On a covered linear axis, a thin steel strip runs through the carriage. A cover at each end of the slider lays the strip back on the base and keeps swarf out. Datum: x outward from the slider's end face, y from the centreline, z from the base's top, in mm.
- Strip: 50 wide, 0.1 thick. It comes down in a curve of R80 and lies flat from x 17. It presses with about 1 N.
- The base's opening under the strip is 37 wide.
- Slider: two pockets at y ±32.5, each 9 wide, 6 deep, z 1 to 3.5, with an M3 thread in the roof at x -2.5, reached from below.
- The carriage's top cover is 80 wide. A tooling plate may overhang at z 14.
- In an emergency stop, the strip's end clamp (50 wide, top at z 1.1) comes within 19.4 of the slider's face.
- Speed 450 mm/s, dry and dusty.
- 4,000 a year, two per axis.

The strip slides under this part at every stroke, so it is moulded in acetal, which runs on steel without grease.

Five runners inside press the strip down. Their soles follow the R80 curve and end 0.1 mm above the flat strip. At 8 mm pitch they span 33 mm and so push only over the 37 mm opening. They stop at x 19, short of the clamp. The front wall reaches x 20.5, so its arch rises to z 3 and passes over the clamp.

The shell has 2 mm walls. Its roof falls from about z 11.8 at the slider to z 8.5 at the tip, under any tooling plate. The rim runs 1 mm above the base.

Two flat ears, 2.5 mm thick, fill the height of the slider's pockets and take M3 screws from below. They reach in 5.3 mm of 6, which leaves room for the gate's stub on one of them. Walls and runners have 0.75 degrees of draft, and nothing is undercut. The runners are 1.2 mm thick at the sole, thinner than the wall, to limit sink marks.

The model, in CadQuery:

```python
"""End cover. Here z runs from the base's underside, so the brief's z 0, the base's top, is at 62.5."""

import cadquery as cq
from math import cos, radians, sin, sqrt, tan

TOP_Z = 62.5
GATE_ROOM = 0.7
SLIDER_L = 94
CARRIAGE_Y = 40
TABLE_Z = 63.5
COVER_Z = 75.5
FACE_X = SLIDER_L / 2
PAD_W = 12
PAD_Y = 32.5
CHANNEL_Y = PAD_Y - PAD_W / 2
BRIDGE_Z = 70
DOWEL_HOLES = [(0, s * PAD_Y) for s in (-1, 1)]
NOSE_L, NOSE_TAPER, NOSE_SLOPE, NOSE_Z, NOSE_R, NOSE_WALL = 20.5, 15, 9, 71, 5, 2
EAR_X, EAR_L, EAR_W, EAR_T, EAR_R = 44.5, 6, 9, 2.5, 1.3
STRIP_T = 0.1
RAMP_X = 64
RAMP_R = 80
RUNNERS, RUNNER_PITCH, RUNNER_X, RUNNER_T, RUNNER_Z = 5, 8, (7, 19), 1.2, TOP_Z + STRIP_T + 0.1


def above_roof(inset):
    """The room above the sloping roof, to be cut away."""
    slope = radians(NOSE_SLOPE)
    roof = cq.Plane(origin=(NOSE_L, 0, NOSE_Z - inset), normal=(sin(slope), 0, cos(slope)))
    return cq.Workplane(roof).rect(100, 100).extrude(20)


def nose(inset):
    """The end cover's outside (inset 0) or its hollow."""
    tip = CARRIAGE_Y - NOSE_L * tan(radians(NOSE_TAPER))
    corners = [(0, -CARRIAGE_Y), (NOSE_L, -tip), (NOSE_L, tip), (0, CARRIAGE_Y)]
    plan = cq.Wire.makePolygon([cq.Vector(x, y, TABLE_Z) for x, y in corners], close=True)
    plan = plan.fillet2D(NOSE_R, [v for v in plan.Vertices() if v.X > NOSE_L / 2])
    body = cq.Workplane("XY", origin=(0, 0, TABLE_Z)).newObject([plan]).toPending()
    if inset:
        body = body.offset2D(-inset)
    body = body.extrude(COVER_Z - TABLE_Z, taper=0.75)  # draft
    body = body.cut(above_roof(inset))
    if inset:
        return body.faces(">Z").edges().fillet(0.6)
    return body.faces(">Z").edges("not <X").chamfer(0.5)


def strip_room():
    """The strip's way through an end cover: a low arch in front and a high one against the slider."""
    room = cq.Workplane("XY")
    for x, height, angle in (NOSE_L, 2, 50), (0, BRIDGE_Z - TABLE_Z, 80):
        low = CHANNEL_Y + 0.5
        high = low - height / tan(radians(angle))
        room = room.union(
            cq.Workplane("YZ", origin=(x, 0, TABLE_Z))
            .polyline([(-low, 0), (low, 0), (high, height), (-high, height)])
            .close()
            .extrude(NOSE_WALL + 0.3, both=True)
        )
    return room


# curved runners lay the strip down between the lips of the base
ramp_x = RAMP_X - FACE_X
sole = (
    cq.Workplane("XZ")
    .moveTo(0, COVER_Z + 1)
    .lineTo(RUNNER_X[1], COVER_Z + 1)
    .lineTo(RUNNER_X[1], RUNNER_Z + 2)
    .tangentArcPoint((ramp_x, RUNNER_Z), relative=False)
    .tangentArcPoint((0, RUNNER_Z + RAMP_R - sqrt(RAMP_R**2 - ramp_x**2)), relative=False)
    .close()
    .extrude(CHANNEL_Y, both=True)
)
runner_l = RUNNER_X[1] - RUNNER_X[0]
runner_h = COVER_Z - RUNNER_Z
growth = 2 * runner_h * tan(radians(0.75))
runner = (
    cq.Workplane("XY", origin=(sum(RUNNER_X) / 2, 0, RUNNER_Z))
    .rect(runner_l, RUNNER_T)
    .workplane(offset=runner_h)
    .rect(runner_l + growth, RUNNER_T + growth)
    .loft(ruled=True)
)
runners = cq.Workplane("XY")
for i in range(RUNNERS):
    runners = runners.union(runner.translate((0, (i - (RUNNERS - 1) / 2) * RUNNER_PITCH, 0)))
runners = runners.cut(above_roof(NOSE_WALL / 2)).intersect(sole)

ears = (
    cq.Workplane("YZ", origin=(1, 0, 0))
    .pushPoints([(s * PAD_Y, TABLE_Z + EAR_T / 2) for s in (-1, 1)])
    .rect(EAR_W - 0.4, EAR_T)
    .extrude(GATE_ROOM - EAR_L - 1)  # short of their pockets' ends, as one carries the gate
    .edges("|X and >Z")
    .fillet(EAR_R)
)
dowel_holes = (
    cq.Workplane("XY", origin=(0, 0, TABLE_Z))
    .pushPoints([(EAR_X - FACE_X, y) for x, y in DOWEL_HOLES])
    .circle(3.2 / 2)
    .extrude(EAR_T)
)

cover = (
    nose(0)
    .cut(nose(NOSE_WALL))
    .cut(strip_room())
    .union(runners)
    .union(ears)
    .cut(dowel_holes)
)

result = cover
```
